The console of an exercise machine stands on a support that rises from the front face of an 80 mm square steel post. Heights are from the post's top. Four M6 threads in that face lie 22 mm either side of centre, 20 and 120 mm down. The console's steel mounting plate, 120 x 104 mm, is centred 258 mm up and 20 mm ahead of the post's face; it leans 30 degrees from vertical and faces the user, behind the post. Cables climb from the housing to a 24 mm hole in the plate's middle and should not be seen. The housing's top opening leaves 82 mm across and 42 mm forward of the post. Someone may grab the console's top edge, 400 mm up, with 350 N. 2,000 are needed yearly.

Hidden cables call for a hollow support, and the housing's opening suits a stock rectangular tube of 80 x 40 mm. With 3 mm walls its inside is 74 x 34 mm, ample for the cables. I use S235, because the load is light: 350 N at 420 mm above the upper screws is 147 N·m, and the 6,500 mm³ left beside the screw holes turn that into 23 MPa.

The tube is 398 mm long on its axis, so it laps the post by 140 mm and takes in both rows of screws. The rows are 100 mm apart, and the upper pair carries about 350 x 520/100 = 1.8 kN.

The rear wall has 6.6 mm holes for the M6 screws. Opposite each, the front wall has a 12 mm hole, through which the screw and its key pass, so the heads clamp a single wall and cannot crush the tube.

The top is sawn at a slant, to the plate's 30 degree lean, so the plate can be welded straight on.

The model, in FreeCAD:

```python
"""Mast.

Z = 0 is the tube's lower end, 140 mm below the post's top; the -Y wall lies on the post.
MAST_Z, MAST_TOP and the heights in MAST_SCREWS are from the floor, where the post's top is at 1140.
"""

import math
import FreeCAD as App
import Part
from FreeCAD import Vector

WALL = 3
TUBE_R = 6
MAST_W, MAST_T, MAST_Z, MAST_TOP, CONSOLE_TILT = 80, 40, 1000, 1398, 30
MAST_SCREWS = [(x, z) for x in (-22, 22) for z in (1020, 1120)]


def rounded_bar(w, h, length, r):
    bar = Part.makeBox(w, h, length, Vector(-w / 2, -h / 2, 0))
    upright = [e for e in bar.Edges if abs(e.Vertexes[0].Z - e.Vertexes[-1].Z) > length / 2]
    return bar.makeFillet(r, upright)


def hollow(w, h, length, wall=WALL, r=TUBE_R):
    outer = rounded_bar(w, h, length, r)
    inner = rounded_bar(w - 2 * wall, h - 2 * wall, length, r - wall)
    return outer.cut(inner)


MAST_L = MAST_TOP - MAST_Z
MAST_BORES = [(x, z - MAST_Z) for x, z in MAST_SCREWS]

# Wide holes in the +Y wall, screw holes in the -Y wall
access = [
    Part.makeCylinder(12 / 2, 10, Vector(x, MAST_T / 2, z), Vector(0, -1, 0))
    for x, z in MAST_BORES
]
screws = [
    Part.makeCylinder(6.6 / 2, 10, Vector(x, -MAST_T / 2, z), Vector(0, 1, 0))
    for x, z in MAST_BORES
]

# The waste above the sloping top
rise = MAST_T / math.tan(math.radians(CONSOLE_TILT))
profile = Part.makePolygon([
    Vector(-MAST_W, -MAST_T, MAST_L - rise),
    Vector(-MAST_W, MAST_T, MAST_L + rise),
    Vector(-MAST_W, -MAST_T, MAST_L + rise),
    Vector(-MAST_W, -MAST_T, MAST_L - rise),
])
waste = Part.Face(profile).extrude(Vector(2 * MAST_W, 0, 0))

result = hollow(MAST_W, MAST_T, MAST_L + MAST_T).cut(access + screws).cut(waste)
Part.show(result)
```
